Closes a scooter's deck from below, round battery and controller. Origin: floor midway between wheels; x forward, y left, z up; mm.

- Chassis: foam on its face at z 139, to be squeezed to 2. Edge: x −124.5 to 97.5, bowed in front, |y| 176. M4 bosses end at z 112: (−100,0) (−98,±154) (66,±125) (68,±66).
- Rubber collars, Ø24.8, round axles leaving both ends at z 115.
- Foam collar, Ø79, round the steering in front, z 120.
- Contents reach down to z 67.
- Rear wall: Ø16 button at y −133, Ø12 socket at y −109, z 92.
- Buzzer above (−50,−55); water-repellent cloth, Ø42 × 0.3, glued to the floor inside, under it.
- Parking stand: base 48 × 59 about (−95,−52), 3.5 tapping screws (−76,−30) (−76,−74), 50 N.
- Clears 25 mm of ground when pitched 10°; parks leaning back 27°.
- Must not feed a battery fire. Spray. 20,000 yearly.

A battery fire rules out plain ABS, so this tub is moulded in the flame-retardant V0 grade, with 2.5 mm walls and 2° of draft. Its floor at z 62 leaves 2.5 mm under the contents.

Seven hollow bosses meet the chassis's bosses at z 112. They are the hard stops: the rim ends at z 137, and the foam is squeezed to 2 mm however hard the screws are driven. The screw heads sit deep inside the bosses.

The notches for axles and steering open upward, so the cover comes straight down. They are 24 and 75 mm wide, which squeezes the collars.

The tail's lower edge is rounded, but a square corner backs the stand's base. Four 3 mm weep holes lie near the tail, the lowest place when parked. Button and socket share a flat seat in the sloping rear wall, formed by a slide. A pattern of 3 mm holes lets the buzzer be heard; it is 36 mm across, so the cloth covers it and keeps spray out.

The part in FreeCAD (millimetres):

```python
"""Bottom cover."""

import math

import FreeCAD as App
import Part
from FreeCAD import Vector

tyre_r = 115
axle_z = tyre_r
wall = 2.5
draft = 2
deck_rear, deck_front, deck_shoulder = -129, 102, (89, 175)
chassis_top, chassis_t, chassis_foot, chassis_half, chassis_inset = 142, 3, 112, 176, 4.5
chassis_under = chassis_top - chassis_t
cross_rib_y = 125
floor_z, tub_r, gasket_t, gasket_squeeze = 62, (17, 36, 12), 3, 1  # radii at the rear, in front and at the ends
tub_rim = chassis_under - gasket_t + gasket_squeeze
tub_screws = [(-100, 0)] + [(x, side * y) for x, y in ((-98, 154), (66, cross_rib_y), (68, 66)) for side in (-1, 1)]
grille_at = (-50, -55)
grille_hole = 3
grille_pitch = 5.5
axle_notch_r = 12
nose_notch_r = 37.5
weep_d, weeps = 3, [(-104, -135), (-109, -65), (-109, -39), (-104, 135)]
panel_x, panel_z, switch_y, switch_d, socket_y, socket_d = -124.5, 92, -133, 16, -109, 12
stand_at, stand_stop_x, stand_screw, stand_heel = (-96, -52, 57), (17, 23), (20, 22), (22, 62, 17)
stand_screws = [(stand_at[0] + stand_screw[0], stand_at[1] + side * stand_screw[1]) for side in (-1, 1)]
steer_z = 120


def sin(angle):
    return math.sin(math.radians(angle))


def cos(angle):
    return math.cos(math.radians(angle))


def tan(angle):
    return math.tan(math.radians(angle))


def polar(r, angle):
    return r * cos(angle), r * sin(angle)


def post(at, root, tip, d, slope):
    """An upright boss or hole from z = root to z = tip, d across at its tip and drafted toward its root."""
    return Part.makeCone(d / 2 + (tip - root) * tan(slope), d / 2, tip - root, Vector(*at, root))


def rib(a, b, root, tip, t, slope=1.0):
    """An upright rib along x from a to b, t thick at its tip."""
    sections = []
    for z, grow in ((root, (tip - root) * tan(slope)), (tip, 0)):
        x0, x1 = a[0] - grow, b[0] + grow
        y0, y1 = a[1] - t / 2 - grow, a[1] + t / 2 + grow
        sections.append(Part.makePolygon([Vector(x0, y0, z), Vector(x1, y0, z), Vector(x1, y1, z), Vector(x0, y1, z), Vector(x0, y0, z)]))
    return Part.makeLoft(sections, True, True)


def rounded_rectangle(length, width, r, at, z):
    x, y = length / 2 - r, width / 2 - r
    arcs = []
    for cx, cy, start in ((x, y, 0), (-x, y, 90), (-x, -y, 180), (x, -y, 270)):
        points = []
        for angle in (start, start + 45, start + 90):
            dx, dy = polar(r, angle)
            points.append(Vector(at[0] + cx + dx, at[1] + cy + dy, z))
        arcs.append(Part.Arc(*points))
    edges = []
    for i, arc in enumerate(arcs):
        edges.append(arc.toShape())
        edges.append(Part.LineSegment(arc.EndPoint, arcs[(i + 1) % 4].StartPoint).toShape())
    return Part.Wire(edges)


def block(size, r, root, tip, slope=0.0, at=(0, 0)):
    """A round-cornered block of that size at z = root, drafted toward z = tip."""
    shrink = abs(tip - root) * tan(slope)
    return Part.makeLoft(
        [
            rounded_rectangle(size[0], size[1], r, at, root),
            rounded_rectangle(size[0] - 2 * shrink, size[1] - 2 * shrink, r - shrink, at, tip),
        ],
        True,
        True,
    )


def deck_plan(inset, half, z):
    """The deck's outline: straight at the rear, bowed in front."""
    sag = deck_front - deck_shoulder[0]
    bow_r = (deck_shoulder[1] ** 2 + sag**2) / (2 * sag)
    corner_x = deck_front - bow_r + math.sqrt((bow_r - inset) ** 2 - half**2)
    a, b = Vector(corner_x, -half, z), Vector(corner_x, half, z)
    c, d = Vector(deck_rear + inset, half, z), Vector(deck_rear + inset, -half, z)
    return Part.Wire([
        Part.Arc(a, Vector(deck_front - inset, 0, z), b).toShape(),
        Part.LineSegment(b, c).toShape(),
        Part.LineSegment(c, d).toShape(),
        Part.LineSegment(d, a).toShape(),
    ])


def notch(r, z, y, depth):
    """A round-ended, drafted slot about height z, open upward, running along y."""
    ax, az = polar(r, -3)
    mouth = ax + 60 * tan(3)
    a, b = Vector(ax, y, z + az), Vector(-ax, y, z + az)
    c, d = Vector(-mouth, y, z + az + 60), Vector(mouth, y, z + az + 60)
    outline = Part.Wire([
        Part.Arc(a, Vector(0, y, z - r), b).toShape(),
        Part.LineSegment(b, c).toShape(),
        Part.LineSegment(c, d).toShape(),
        Part.LineSegment(d, a).toShape(),
    ])
    return Part.Face(outline).extrude(Vector(0, depth, 0))


def tub_notches():
    slots_for_axles = [notch(axle_notch_r, axle_z, side * 168, side * 80) for side in (-1, 1)]
    return slots_for_axles + [notch(nose_notch_r, steer_z, 85, 80).rotated(Vector(0, 0, 0), Vector(0, 0, 1), -90)]


def tub_body(inset):
    bottom = floor_z + inset
    shrink = (tub_rim - bottom) * tan(draft)
    edge_inset, half = chassis_inset + inset + 0.1, chassis_half - inset - 0.1
    body = Part.makeLoft([deck_plan(edge_inset, half, tub_rim), deck_plan(edge_inset + shrink, half - shrink, bottom)], True, True)
    for end, r in zip((0, -1), tub_r):
        lowest = [e for e in body.Edges if e.CenterOfMass.z < bottom + 0.01]
        lowest.sort(key=lambda e: e.CenterOfMass.x)
        body = body.makeFillet(r - inset, [lowest[end]])
    faces = sorted(body.Faces, key=lambda f: f.CenterOfMass.y)
    ends = [faces[0], faces[-1]]
    return body.makeFillet(tub_r[2] - inset, [e for face in ends for e in face.Edges if e.CenterOfMass.z < tub_rim - 1])


def heel(inset):
    """A square corner in the cover's rounded tail, on which the stand bears."""
    length, width, height = stand_heel
    return block((length - 2 * inset, width - 2 * inset), 4 - inset, floor_z + height, floor_z + inset, draft, (stand_at[0] - stand_stop_x[1] - 2 + length / 2, stand_at[1]))


def seat_outline(x, r):
    low, high = panel_z - r, panel_z + r
    return Part.Wire([
        Part.LineSegment(Vector(x, switch_y, low), Vector(x, socket_y, low)).toShape(),
        Part.Arc(Vector(x, socket_y, low), Vector(x, socket_y + r, panel_z), Vector(x, socket_y, high)).toShape(),
        Part.LineSegment(Vector(x, socket_y, high), Vector(x, switch_y, high)).toShape(),
        Part.Arc(Vector(x, switch_y, high), Vector(x, switch_y - r, panel_z), Vector(x, switch_y, low)).toShape(),
    ])


cover = tub_body(0).fuse(heel(0)).removeSplitter()
cover = cover.cut(tub_body(wall).fuse(heel(wall)).removeSplitter())

bosses = [post(at, floor_z, chassis_foot, 13, 1) for at in tub_screws]
bosses += [post(at, floor_z, floor_z + 13, 7.2, 1) for at in stand_screws]
bosses += [rib((deck_rear, y), (x, y), floor_z, floor_z + 12, 1.4) for x, y in stand_screws]
inside = tub_body(wall / 2).fuse(heel(wall / 2)).removeSplitter()
cover = cover.fuse(bosses[0].multiFuse(bosses[1:]).common(inside)).removeSplitter()

for at in tub_screws:
    cover = cover.cut(post(at, floor_z - 1, chassis_foot - wall, 8.8, 1))
    cover = cover.cut(Part.makeCylinder(4.5 / 2, 4, Vector(*at, chassis_foot - 3)))
for hole in [post(at, floor_z - 1, floor_z + 11, 2.7, 0.5) for at in stand_screws] + tub_notches():
    cover = cover.cut(hole)
for at in weeps:  # water leaves at the tail, where the parked scooter is lowest
    cover = cover.cut(post(at, floor_z - 1, floor_z + wall + 0.5, weep_d, 1))

# the buzzer's grille
grille = [Part.makeCylinder(grille_hole / 2, wall, Vector(*grille_at, floor_z))]
for k in (1, 2, 3):
    for i in range(6 * k):
        dx, dy = polar(k * grille_pitch, i * 60 / k)
        grille.append(Part.makeCylinder(grille_hole / 2, wall, Vector(grille_at[0] + dx, grille_at[1] + dy, floor_z)))
cover = cover.cut(Part.makeCompound(grille))

# flat seat for the button and the socket
seat = Part.makeLoft([seat_outline(panel_x + 3, 11), seat_outline(panel_x, 11 - 3 * tan(3))], True, True)
cover = cover.fuse(seat).removeSplitter()
for y, d in ((switch_y, switch_d), (socket_y, socket_d)):
    cover = cover.cut(Part.makeCylinder(d / 2 + 0.15, 8, Vector(panel_x, y, panel_z), Vector(1, 0, 0)))

result = cover
Part.show(result)
```
